- Carries the driven wheel's 30 mm shaft on the side of a tracked mower.
- Datum: outer face of the hull's plates, which are 12 mm thick together with a 72.4 mm hole. Outward is positive.
- Four M10 screws on a 104 mm circle pass through the plates into a gearbox behind them.
- The shaft has seats for 6206 bearings (30 x 62 x 16) at -11 to 5 and 60 to 76 mm, with a collar of 36 mm diameter between. Outside them a 45 mm neck needs a seal.
- Wheel: mid-plane at 110 mm. Its bore of 85 mm turns round the housing from 60 mm outward, and closes in at 91 mm.
- Load: 2.7 kN radial at the wheel's mid-plane.
- Mud and water outside.
- 120 a year.

The wheel overhangs the outer bearing by 42 mm, and the bearings stand 71 mm apart. The outer one therefore carries 2.7 x 113 / 71 = 4.3 kN. On a 62 x 16 mm seat that is only 4.3 MPa, so aluminium will do. It also turns quickly from a sawn blank.

A 72 mm spigot, 11 mm long, centres the housing in the plates and stops short of the gearbox. The flange is 130 mm across and 12 mm thick, with four 11 mm holes. The barrel is 80 mm, which leaves 2.5 mm all round inside the turning wheel, and it ends at 87 mm, 4 mm before the wheel closes in.

Each bearing goes in from its own end against a shoulder of the 56 mm middle bore, which clears the shaft's collar. The outer seat is simply made longer, 27 mm, so that a standard 45 x 62 x 8 seal fits the same bore.

CAD program (FreeCAD, mm):

```python
"""Bearing housing. Spigoted into the hull's two plates; holds two 6206 bearings and a 45 x 62 x 8 seal.
z points outward from the spigot's inner end, which lies 11 mm inside the plates' outer face.
BEARINGS_Y, HOUSING_END, HULL_Y and FOOT_Y are measured from the mower's centre plane; FOOT_Y is the plates' outer face."""

import math
import FreeCAD as App
import Part
from FreeCAD import Vector

CLEAR = {3: 3.4, 4: 4.5, 5: 5.5, 6: 6.6, 8: 9, 10: 11, 12: 13}
B6206 = (30, 62, 16)
GRIP = 0.015
FOOT_T = 8
HOUSING_D = 80
FLANGE_D = 130
FLANGE_T = 12
FLANGE_PCD = 104
SPIGOT_D = 72
BEARINGS_Y = (229, 300)
HOUSING_END = 327
HULL_Y = 232
FOOT_Y = HULL_Y + FOOT_T


def half_section(outside, inside=(), edge=0.5):
    """The half section of a turned piece along z: steps of (diameter, length) from z = 0. Its standing edges are chamfered."""
    def steps(rows):
        z, points = 0, []
        for d, length in rows:
            points += [Vector(d / 2, 0, z), Vector(d / 2, 0, z + length)]
            z += length
        return points
    outer = steps(outside)
    ring, points = outer + steps(inside or [(0, outer[-1].z)])[::-1], []
    for a, p, b in zip(ring[-1:] + ring, ring, ring[1:] + ring[:1]):
        broken = p.x > 0 and (p - a).cross(b - p).y < 0 and min((p - a).Length, (b - p).Length) > 2 * edge
        if broken and edge:
            points += [p + (a - p).normalize() * edge, p + (b - p).normalize() * edge]
        else:
            points.append(p)
    return Part.Face(Part.makePolygon(points + points[:1]))


(inner, outer), (_, seat, width) = BEARINGS_Y, B6206
section = half_section([(SPIGOT_D, FOOT_Y - inner), (FLANGE_D, FLANGE_T), (HOUSING_D, HOUSING_END - FOOT_Y - FLANGE_T)],
                       [(seat - GRIP, width), (56, outer - inner - width), (seat - GRIP, HOUSING_END - outer)], 0.8)
housing = section.revolve(Vector(0, 0, 0), Vector(0, 0, 1), 360)

for angle in (45, 135, 225, 315):
    a = math.radians(angle)
    centre = Vector(FLANGE_PCD / 2 * math.cos(a), FLANGE_PCD / 2 * math.sin(a), 0)
    housing = housing.cut(Part.makeCylinder(CLEAR[10] / 2, HOUSING_END - inner, centre))

result = housing
Part.show(result)
```
